Each die spring in a fuel cell stack's clamp needs a pin inside it that keeps it upright and stops the clamp's yoke before the spring is overpressed. The spring has a 16 mm bore and stands between the roof of a pocket in an aluminium plate and a yoke seat 30.5 mm below; as the cells swell the yoke may rise 1.5 mm, and any further push must then pass through the pins end-on. The pin is held from the roof, where a D8 hole leads 4.8 mm up to a flat face that carries an insulator and must stay clear; 3,500 a year.

Guide and stop are one turned piece, parted from C45 bar. Steel suits it because its end has to take the yoke's push without being dented.

The body is 15.5 mm in diameter, which leaves 0.25 mm all round in the spring's bore. Its length is the stop setting: 30.5 - 1.5 = 29 mm.

A knurled spigot of 8.04 mm is pressed into the 8 mm hole, so no screw is needed. It is 4.6 mm long and ends 0.2 mm below the face under the insulator. When the yoke strikes, the load goes into the plate through the shoulder round the spigot, π/4 x (15.5² - 8²) = 138 mm², and not through the press fit.

Chamfers of 0.4 mm lead the spigot into its hole and the free end into the spring.

The model, in CadQuery:

```python
"""Spring guide. Its knurled spigot is pressed into the lower plate. Its free end stops the yoke before the spring goes solid."""

import cadquery as cq

LOWER_Z, LOWER_H = 38, 25
DECK_Z = LOWER_Z + LOWER_H
YOKE_H = 28.7
SEAT_Z = YOKE_H - 1
POCKET_DECK = 4.8
SPRING_TOP = DECK_Z - POCKET_DECK
SPRING_L = SPRING_TOP - SEAT_Z
SWELL = 1.5
GUIDE_D, GUIDE_END_D, GUIDE_LEAD = 15.5, 8, 0.4
GUIDE_L, GUIDE_PRESS_L, GUIDE_PRESS_D = SPRING_L - SWELL, POCKET_DECK - 0.2, GUIDE_END_D + 0.04

guide = (
    cq.Workplane("XY")
    .circle(GUIDE_D / 2)
    .extrude(-GUIDE_L)
    .faces(">Z")
    .workplane()
    .circle(GUIDE_PRESS_D / 2)
    .extrude(GUIDE_PRESS_L)
    .faces("<Z or >Z")
    .edges()
    .chamfer(GUIDE_LEAD)
)

result = guide
```
